Wanted: the support that joins a spool arm to the turning turret of a welding robot. 300 a year.

Coordinates start on the turret's axis at the top of its disc, with x forward, y left and z up. The disc offers a milled pad at z = 2 with two M8 threads at x = -54 and -6, both at y = 215. The spool arm is a 5 mm plate whose left face lies at y = 184; two M8 bolts with nuts hold it at x = -213, z = 155 and at x = -155, z = 195. A motor stands beside the support, its side at y = 178, between x = -130 and 0, up to z = 192.

A 15 kg wire spool may hang at x = -390, z = 250, 60 mm to one side of the plate. Starting and stopping the turret pushes it sideways with 90 N.

Pad and spool arm lie in planes at right angles, so one plate with one bend joins them. The foot turns outward, away from the motor, and the upright leans back to the two arm bolts. Its inner face stands at y = 184, 6 mm clear of the motor.

Sideways bending decides the thickness. The leaning upright is about 58 mm wide just above the foot. The spool hangs 410 mm further along the upright's slope and brings 90 × 0.41 + 147 × 0.06 = 46 N m there. With 8 mm plate that is 46,000 / 619 = 74 MPa. S355 carries more than four times this, which leaves margin for knocks.

The bend has an inner radius of 15, nearly twice the thickness, so the plate does not crack. The foot is 76 wide and takes both M8 screws. Laser cutting gives the outline, and a weld is saved.

The part in OpenSCAD (millimetres):

```openscad
// Spool post.

$fn = 96;

CLEAR_M8 = 9;

SPOOL_FOOT = [-30, 215, 2];
SPOOL_SPOTS = [[-24, 0], [24, 0]];
SPOOL_Y = 184;
POST_T = 8;
SPOOL_BEND = 15;
SPOOL_ARM_SPOTS = [[-213, 155], [-155, 195]];
SPOOL_FOOT_X = [-68, 8];
SPOOL_FOOT_Y = 228;
SPOOL_KNEE = 34;
SPOOL_POST = [
    [SPOOL_FOOT_X[1], SPOOL_KNEE, 10],
    [-148, 222, 12],
    [-238, 152, 12],
    [SPOOL_FOOT_X[0], SPOOL_KNEE, 10]
];

function xy(p) = [p[0], p[1]];
function unit(v) = v / norm(v);

// Arc of radius r that rounds corner p between its neighbours a and b.
function arc(a, p, b, r) =
    let (
        u = unit(a - p),
        v = unit(b - p),
        half = acos(u * v) / 2,
        centre = p + unit(u + v) * r / sin(half),
        start = p + u * r / tan(half) - centre,
        from = atan2(start[1], start[0]),
        sweep = (180 - 2 * half) * sign(cross(p - a, b - p)),
        n = ceil($fn * abs(sweep) / 360)
    )
    [for (i = [0 : n]) centre + r * [cos(from + sweep * i / n), sin(from + sweep * i / n)]];

// A face through corners [x, y] or [x, y, radius].
module outline(points) {
    n = len(points);
    polygon([
        for (i = [0 : n - 1])
            let (p = points[i])
            each len(p) > 2
                ? arc(xy(points[(i + n - 1) % n]), xy(p), xy(points[(i + 1) % n]), p[2])
                : [p]
    ]);
}

// Clearance holes down from z = 0, running out 1 past both faces.
module clearance(spots, d, depth) {
    for (p = spots)
        translate([p[0], p[1], -depth - 1])
            cylinder(d = d, h = depth + 2);
}

x0 = SPOOL_FOOT_X[0];
x1 = SPOOL_FOOT_X[1];
z = SPOOL_FOOT[2];
t = POST_T;
r = SPOOL_BEND;

module post() {
    difference() {
        union() {
            // Arm, overlapping the straight end of the bend by 1
            translate([0, SPOOL_Y + t, 0])
                rotate([90, 0, 0])
                    linear_extrude(t)
                        outline(concat([[x0, z + t + r], [x1, z + t + r]], SPOOL_POST));

            // Foot and bend
            translate([x0, 0, 0])
                rotate([90, 0, 90])
                    linear_extrude(x1 - x0)
                        outline([
                            [SPOOL_Y, z + t + r + 1],
                            [SPOOL_Y, z, r + t],
                            [SPOOL_FOOT_Y, z],
                            [SPOOL_FOOT_Y, z + t],
                            [SPOOL_Y + t, z + t, r],
                            [SPOOL_Y + t, z + t + r + 1]
                        ]);
        }

        translate([0, SPOOL_Y, 0])
            rotate([90, 0, 0])
                clearance(SPOOL_ARM_SPOTS, CLEAR_M8, t);

        translate(SPOOL_FOOT + [0, 0, t])
            clearance(SPOOL_SPOTS, CLEAR_M8, t);
    }
}

post();
```
